For sit-ups and storage the leg lever has to be held against the front leg by a loose piece that the user fits by hand.

The front leg is a 42 mm square tube, with a cross hole drilled to suit you; take its axis as the datum. The lever, 35 mm wide with 3 mm corner radii and centred on the leg, runs parallel to it, with its outer face 98.5 mm from the datum. A 25 mm round plate peg stands out of the lever's outer face, its centre line 29 mm below the datum and in the middle of the width. Below the peg a 68 mm foam roller turns on each side of the lever, on an axis 66 mm below the datum and 81 mm out from it.

The user's feet pull the lever outward; at your piece this comes to 490 N. It must not slide out sideways by itself. 10,000 a year, handled with sweaty hands.

One piece of bent rod does the job: a straight leg through the front leg, a shank past the lever's side, and a return leg across its outer face. I use 8 mm S355 rod, chromed.

The two legs are 113 mm apart between centre lines. That leaves about 10 mm to the lever, so the hook drops on without force. The straight leg reaches 7 mm out of the far side of the front leg. The shank stands 34 mm from the middle. Under load the rod bears on the lever's near edge, where the 3 mm corner ends, 19.5 mm from the shank, and 490 N gives 9.6 N m, or with the pull itself about 200 MPa in the shank.

The hook leans on the plate peg. Its end turns down beside the peg for 22 mm, with 5.5 mm between them, so it cannot slide out until it is swung up. A 32 mm end would sit 0.8 mm deep in the foam of the roller, and over 7 mm once the feet pull the lever out against the hook. At 22 mm it clears the foam, by about 1.5 mm under that pull, and still reaches 5.5 mm past the peg's centre line. The bends have a 12 mm centre-line radius and the ends 1 mm chamfers.

CAD program (CadQuery, mm):

```python
"""Lock hook. The origin is on the axis of the front leg's cross hole, in the middle of the leg; +Y points to the lever and +Z down."""

import cadquery as cq

MID = 42
ROD_CHAMFER = 1
HOOK_D, HOOK_R, HOOK_REACH, HOOK_TIP = 8, 12, 113, 10  # a longer tip runs into the foam roller

HOOK_OUT = MID / 2 + 7
BEND_X = -MID / 2 - 1

# The leg through the front leg, and the reach up to the second bend
reach_path = (
    cq.Workplane("XY")
    .moveTo(HOOK_OUT, 0)
    .lineTo(BEND_X, 0)
    .tangentArcPoint((-HOOK_R, HOOK_R))
    .line(0, HOOK_REACH - 2 * HOOK_R)
    .tangentArcPoint((HOOK_R, HOOK_R))
)
reach = cq.Workplane("YZ", origin=(HOOK_OUT, 0, 0)).circle(HOOK_D / 2).sweep(reach_path)

# The leg over the lever, with its tip turned down beside the peg (+Z)
tip_path = (
    cq.Workplane("XZ", origin=(0, HOOK_REACH, 0))
    .moveTo(BEND_X, 0)
    .line(MID - 10, 0)
    .tangentArcPoint((HOOK_R, HOOK_R))
    .line(0, HOOK_TIP)
)
tip = cq.Workplane("YZ", origin=(BEND_X, HOOK_REACH, 0)).circle(HOOK_D / 2).sweep(tip_path)

hook = reach.union(tip).faces("%PLANE").edges().chamfer(ROD_CHAMFER)

result = hook
```
